A camera column on a dock vehicle needs its top closed against dust and drips. Its section is 128 × 44 mm, with M6 threads 16 mm deep at 57 mm to each side of the middle and 14 mm before and behind it. Two fins, 62 mm apart over their outsides, stand 30 mm out from the front face, and beside them two light bars stand 26 mm out and end just below the column's top. The cap should shelter fins and bars as well. 60 a year, indoors, with knocks from cartons.

Sixty a year don't pay for a mould, and the stepped shape would take several set-ups to mill, so I have it sintered from PA12 powder and painted. The body is 128 mm wide, 70 mm deep and 29 mm high, and ends flush with the fronts of the light bars. The middle, 62 mm wide, follows the fins: it comes 4 mm further forward and is 3 mm higher. A recess, open below and in front, hollows it between the fins.

Nylon creeps under a screw head. So each 8.2 mm hole takes a steel sleeve 8 mm long, and the head clamps on steel. Above it a 10.6 mm bore sinks the head below the top. The threads lie close to the column's ends, so this bore leaves a wall of only 1.7 mm there, and the rounded edge thins it to nothing at the rim. It carries none of the screw's load, but a carton can knock it. If it cracks, the cap still holds, because the sleeve sits in the 8 mm below the bore.

Left open above, the four bores would catch drips, which could creep past the sleeves to the joint with the column, and that has no seal. So each bore gets a soft rubber plug once its screw is tight, 11 mm across to grip in the 10.6 mm, and 10 mm long. Pushed down onto the screw's head, it ends below the rounded edge, where the wall still has its 1.7 mm. If that wall cracks, the plug no longer keeps drips out, and the cap must be changed.

The part in CadQuery (millimetres):

```python
"""Column cap."""

import cadquery as cq

LIMITER = {5: (7, 5.3, 4), 6: (8, 6.4, 8)}  # steel sleeves round the screws of printed pieces

COLUMN_SIZE = (128, 44)
COLUMN_RIB = 30
CAP_H = 32
COLUMN_PORTS = [(x, y) for x in (-57, 57) for y in (-14, 14)]
BAR = (31, 26, 366)

deep = COLUMN_SIZE[1] / 2

cap = (
    cq.Workplane("XY", origin=(0, -deep - BAR[1], 0))
    .box(COLUMN_SIZE[0], COLUMN_SIZE[1] + BAR[1], CAP_H - 3, centered=(True, False, False))
    .edges("|Y")
    .fillet(2)
)
rib = (
    cq.Workplane("XY", origin=(0, -deep - COLUMN_RIB, 0))
    .box(62, COLUMN_SIZE[1] + COLUMN_RIB, CAP_H, centered=(True, False, False))
    .edges("|Y")
    .fillet(2)
)
channel = (
    cq.Workplane("XY", origin=(0, -deep - COLUMN_RIB, -1))
    .box(44, COLUMN_RIB, CAP_H - 13, centered=(True, False, False))
    .edges("|Y")
    .fillet(2)
)
cap = cap.union(rib).cut(channel)

cap = (
    cap.copyWorkplane(cq.Workplane("XY"))
    .pushPoints(COLUMN_PORTS)
    .circle((LIMITER[6][0] + 0.2) / 2)
    .cutBlind(CAP_H)
)
cap = (
    cap.copyWorkplane(cq.Workplane("XY", origin=(0, 0, LIMITER[6][2])))
    .pushPoints(COLUMN_PORTS)
    .circle(10.6 / 2)
    .cutBlind(CAP_H - LIMITER[6][2])  # a rubber plug 11 x 10 closes each, on the screw's head
)

result = cap
```
